- Closes a sleeve clamp round a square mast; two are used per unit, 90 mm apart, so 800 a year.
- Datum: the outer face of the near ear, where the screw seats. The ear's hole is 11 mm.
- Beyond it lie ear, gap and ear, 15.5 mm when slack, then a 12 mm plate of 316 stainless, tapped M10. The screw is fitted with anti-seize.
- A hand bar, 8 mm thick and 80 mm long, is welded across the outer end.
- The clamp's side stands 23 mm out from the datum and begins 16 mm from the screw's axis, so the bar must sweep above it with room for knuckles.
- Torque 4 N m by hand, which gives about 2 kN of pull.
- Used over water by people with wet hands: it must not come out of the clamp when slackened.
- Salt spray; opened only every few years.

Four newton metres on an 80 mm bar is 50 N at each end, so no spanner is needed. What the screw needs is length. A 20 mm shank, 45 mm long, and a 12 mm neck of another 12 mm lift the bar's underside to 57 mm, which leaves 34 mm for knuckles over the clamp's side.

The shank's end is also the seat. It bears on the ear round the 11 mm hole with about 190 mm², or 11 MPa. Under it a relief, 7.7 mm across and 4 mm wide, lets the thread run out before the shoulder. At 2 kN this weakest section sees 43 MPa of tension, besides the torsion of tightening.

The thread reaches 46 mm from the seat, well past the tapped plate. A 3.2 mm cross hole, 5 mm from the tip, takes a split pin, so the screw backs off about 12 mm and then stops. It is turned from 20 mm bright 316 bar in two chuckings; the shank keeps the bar's own skin. Screw and plate are both 316, which galls on itself, so thread and seat take anti-seize at assembly. Dry, at a friction of 0.3, 4 N m would pull only about 1 kN, and the thread could seize for good.

The model, in build123d:

```python
"""Clamp screw. Its shoulder, at z = 0, bears on the near ear."""

from build123d import *

LEAD = 0.5
SPLIT_HOLE = 3.2
SPLIT_END = 5
T_THREAD = 10
T_THREAD_L = 46
T_SHANK_D = 20
T_SHANK_L = 45
T_NECK_D, T_NECK_L = 12, 12
T_RELIEF_D, T_RELIEF_W, T_CHAMFER = 7.7, 4, 1


def outline(corners, plane=Plane.XZ):
    with BuildSketch(plane) as sketch:
        Polygon(*[c[:2] for c in corners], align=None)
        for c in corners:
            if len(c) > 2:
                fillet(sketch.vertices().sort_by_distance((*c[:2], 0))[0], c[2])
    return sketch.sketch


r, shank, neck, top = T_THREAD / 2, T_SHANK_D / 2, T_NECK_D / 2, T_SHANK_L + T_NECK_L
with BuildPart() as screw:
    revolve(outline([(0, -T_THREAD_L), (r - T_CHAMFER, -T_THREAD_L), (r, T_CHAMFER - T_THREAD_L), (r, -T_RELIEF_W), (T_RELIEF_D / 2, -T_RELIEF_W), (T_RELIEF_D / 2, 0), (shank - LEAD, 0), (shank, LEAD), (shank, T_SHANK_L - T_CHAMFER), (shank - T_CHAMFER, T_SHANK_L),
                     (neck, T_SHANK_L), (neck, top - T_CHAMFER), (neck - T_CHAMFER, top), (0, top)]), Axis.Z)
    with Locations(Location((0, 0, SPLIT_END - T_THREAD_L), (0, 90, 0))):
        Hole(SPLIT_HOLE / 2)

result = screw.part
```
